- Covers the jaw guide of a pneumatic gripper against knocks and coarse dirt; the depot takes it off to grease the guide.
- Datum: centre of the body's shoulder, z up, x along the jaw travel. The body above is 55.6 x 30 mm, with a slot 5.3 mm wide in each end face.
- Guide inside: ledges 54 mm across in x, upper faces at z = -7.5. Body tongues beside it are 27.6 mm across in y, down to z = -11.
- Two jaws, 12 mm wide. Closed, each finger spans x = 8.7 to 26.1, with its top at z = -26.6; the foot above spans x = 8.7 to 19.2 where it passes the cover. Both move out 6.5 mm. A plate on the foot starts at z = -23.9.
- It goes on from below over closed jaws.
- 5 to 60 °C, room humidity. 5,000 a year.

The cover has to flex over the ledges and come off again, so I mould it in PA6, with 1.3 mm walls and 1.1 mm at the ends, eased to 0.8 mm between the barbs and the floor. Four small barbs in each end catch 0.85 mm over the ledges and still pass the closed fingers, by 0.05 mm. A blade down the slot bends the end wall and frees them.

Polyamide swells. At 0.7% the half-width grows by 0.19 mm, and with the cap pushed to one side about 0.48 mm of catch remains.

The floor lies between z = -26 and -24.7, which leaves 0.6 mm over the fingers and 0.8 mm under the plates. Each window is 13.2 mm wide and runs from x = 8.1 to 26.9, and on to 27.2 over the middle 11 mm, so a closed finger passes through it.

The mould's steel reaches up through these windows to form the barbs' undersides, between sides that lean 3 degrees. That saves any slide. The outside has 0.5 degrees of draft and stands 0.4 mm proud of the body.

The part in build123d (millimetres):

```python
"""Cap. Its origin is the middle of its rim, 0.2 mm below the body's shoulder; z is up."""

import math
from build123d import *

FINGER_W = 17.4
LEDGE_Z = -7.5
CAP_W, CAP_T, CAP_H, CAP_R, CAP_GAP = 56.4, 30.8, 25.8, 0.5, 0.2
CAP_WALL, CAP_EDGE, CAP_DRAFT = 1.3, 0.4, 0.5
CAP_END = 1.1  # the end walls lie on the ledges while the polyamide is dry, and stand off as it swells
OPENING_IN, OPENING_W = 8.1, 13.2  # for the jaws
BARBS, BARB_PITCH, BARB_W, BARB_TIP, BARB_LAND, BARB_RAMP = 4, 2.8, 0.8, 26.15, 0.8, 2.6  # at each end
BARB_Z = LEDGE_Z + CAP_GAP  # the barbs catch deeper than the cap can grow and shift; a blade down each switch slot bends the end wall and frees them
EASED_X, SHUT_OFF = 27.2, 3  # the wall is eased from the opening up to the barbs, between sides that lean by so many degrees
UP = (Align.CENTER, Align.CENTER, Align.MIN)


def tan(degrees):
    return math.tan(math.radians(degrees))


def level(part, z):
    """The edges that lie flat at height z."""
    return part.edges().filter_by(lambda e: abs(e.bounding_box().min.Z - z) < 1e-4 and abs(e.bounding_box().max.Z - z) < 1e-4)


def cap_outside():
    with BuildPart(mode=Mode.PRIVATE) as outside:
        with BuildSketch():
            RectangleRounded(CAP_W, CAP_T, CAP_R + CAP_H * tan(CAP_DRAFT))
        extrude(amount=-CAP_H, taper=CAP_DRAFT)
        fillet(level(outside, -CAP_H), CAP_EDGE)
    return outside.part


def cap_room():
    """The inside, less the barbs that snap over the ledges of the guide head."""
    wall = CAP_W / 2 - CAP_END
    with BuildPart(mode=Mode.PRIVATE) as room:
        with BuildSketch():
            RectangleRounded(CAP_W - 2 * CAP_END, CAP_T - 2 * CAP_WALL, CAP_R + CAP_H * tan(CAP_DRAFT))
        extrude(amount=CAP_WALL - CAP_H, taper=CAP_DRAFT)
        fillet(level(room, CAP_WALL - CAP_H), CAP_EDGE)
        with BuildSketch(*[Plane.XZ.offset((k - (BARBS - 1) / 2) * BARB_PITCH) for k in range(BARBS)]):
            Polygon((wall, BARB_Z), (wall, BARB_Z + BARB_LAND + BARB_RAMP), (BARB_TIP, BARB_Z + BARB_LAND), (BARB_TIP, BARB_Z), align=None)
            mirror(about=Plane.YZ)
        extrude(amount=BARB_W / 2, both=True, mode=Mode.SUBTRACT)
    return room.part


def cap_openings():
    """The jaws' openings, each with the way up to its barbs."""
    root, end = (CAP_W / 2 - CAP_END + z * tan(CAP_DRAFT) for z in (BARB_Z, CAP_WALL + CAP_EDGE - CAP_H))
    row, rise = (BARBS - 1) * BARB_PITCH + BARB_W, CAP_H + BARB_Z
    with BuildPart(mode=Mode.PRIVATE) as openings:
        with BuildSketch(Plane.XZ):
            Polygon((FINGER_W, -CAP_H), (EASED_X, -CAP_H), (root, BARB_Z), (BARB_TIP - BARB_RAMP, BARB_Z), align=None)
        extrude(amount=OPENING_W / 2, both=True)
        with BuildSketch(Plane.YZ):
            with Locations((0, -CAP_H)):
                Trapezoid(row + 2 * rise * tan(SHUT_OFF), rise, 90 - SHUT_OFF, align=(Align.CENTER, Align.MIN))
        extrude(amount=CAP_W / 2, mode=Mode.INTERSECT)
        with Locations(((OPENING_IN + end) / 2, 0, -CAP_H)):
            Box(end - OPENING_IN, OPENING_W, CAP_WALL + CAP_EDGE, align=UP)
        mirror(about=Plane.YZ)
    return openings.part


with BuildPart() as cap:
    add(cap_outside())
    add(cap_room(), mode=Mode.SUBTRACT)
    add(cap_openings(), mode=Mode.SUBTRACT)

result = cap.part
```
